- Holds the buffer that stops a robot carriage at the near end of its beam.
- Datum: the beam's top, under the buffer's axis, in the plane where the buffer seats. The carriage arrives from the front.
- Buffer: 30 mm diameter, M8 stud 10 mm long, axis 23 mm up.
- Beam: closed steel box with a 6 mm wall, reached only from above.
- Behind: a plastic end cap begins 32 mm back.
- Above: a sheet tray sweeps past 43 mm up.
- Shock: 110 kg at 1.6 m/s, up to 11 kN straight back along the buffer's axis.
- One per robot, 400 a year.

The 11 kN acts 23 mm up and tries to tip the post over its rear edge with 250 N m. Two M8 screws into the beam's wall hold it down. I place them 10 mm behind the loaded face of a post 30 mm deep, so they pull on a 20 mm lever: 12.5 kN, or 6.3 kN each.

The post is a plain block, 40 × 30 × 38 mm, sawn from 6061-T6 flat bar. Only its holes need the mill. It ends 2 mm short of the end cap.

At 38 mm high it passes 5 mm under the tray, but screw heads on top would not. They sit in 8.5 mm counterbores. The screws stand 20 mm apart, which lets the blind M8 thread for the buffer pass between them.

CAD program (FreeCAD, mm):

```python
"""Near post. The brief's datum lies at (39, -178, 449). The carriage arrives from +y, so FRONT in this program is the brief's back."""

import math
import FreeCAD as App
import Part
from FreeCAD import Vector

FRONT = (0, -1, 0)
DOWN = (0, 0, -1)


def against(way):
    return tuple(-w for w in way)


def about(centre, half):
    return centre - half, centre + half


def size(span):
    return span[1] - span[0]


def grid(x, y, z):
    x, y, z = [v if isinstance(v, (tuple, list)) else (v,) for v in (x, y, z)]
    return [(a, b, c) for a in x for b in y for c in z]


PITCH = {3: 0.5, 4: 0.7, 5: 0.8, 6: 1, 8: 1.25, 10: 1.5, 12: 1}  # M12 is the fine thread of switches and air fittings
CLEAR = {3: 3.4, 4: 4.5, 5: 5.5, 6: 6.6, 8: 9}
COUNTERBORE = {4: 8, 5: 10, 6: 11, 8: 15}


class Screws:
    """A set of screws: way is where the shanks point, grip runs from under the heads to the thread's mouth."""
    def __init__(self, head, d, length, way, grip, seats):
        self.head = head
        self.d = d
        self.length = length
        self.way = way
        self.grip = grip
        self.seats = seats


BUFFER_STUD = 10
BIG_BUFFER_L = 40
BIG_BUFFER_THREAD = 8
BEAM_Z = (374, 449)
TRAVERSE_RANGE, TRAVERSE_OVERRUN = (-50, 1240), 3  # the buffers stand so far beyond the range
CARRIAGE_Y = (-85, 219)
NEAR_FACE = CARRIAGE_Y[0] + TRAVERSE_RANGE[0] - TRAVERSE_OVERRUN - BIG_BUFFER_L
NEAR_BUFFER, HEAD_SUNK = (39, NEAR_FACE, BEAM_Z[1] + 23), 8.5
NEAR_POST = (about(NEAR_BUFFER[0], 20), (NEAR_FACE - 30, NEAR_FACE), (BEAM_Z[1], BEAM_Z[1] + 38))
NEAR_POST_SCREWS = Screws("Cap", 8, 40, DOWN, size(NEAR_POST[2]) - HEAD_SUNK, grid(about(NEAR_BUFFER[0], 10), NEAR_FACE - 10, NEAR_POST[2][1] - HEAD_SUNK))


def box(x, y, z):
    return Part.makeBox(size(x), size(y), size(z), Vector(x[0], y[0], z[0]))


def holes(shape, d, points, way, depth):
    for p in points:
        shape = shape.cut(Part.makeCylinder(d / 2, depth, Vector(*p), Vector(*way)))
    return shape


def clearance(shape, screws):
    return holes(shape, CLEAR[screws.d], screws.seats, screws.way, screws.grip)


def counterbores(shape, screws, depth):
    return holes(shape, COUNTERBORE[screws.d], screws.seats, against(screws.way), depth)


def blind_thread(shape, d, points, way, engaged):
    depth = math.ceil(engaged + 1.5 * PITCH[d])
    shape = holes(shape, d, points, way, depth)
    return holes(shape, d - PITCH[d], points, way, depth + 2 * PITCH[d])


post = box(*NEAR_POST)
post = clearance(post, NEAR_POST_SCREWS)
post = counterbores(post, NEAR_POST_SCREWS, HEAD_SUNK)
post = blind_thread(post, BIG_BUFFER_THREAD, [NEAR_BUFFER], FRONT, BUFFER_STUD)

result = post.removeSplitter()
Part.show(result)
```
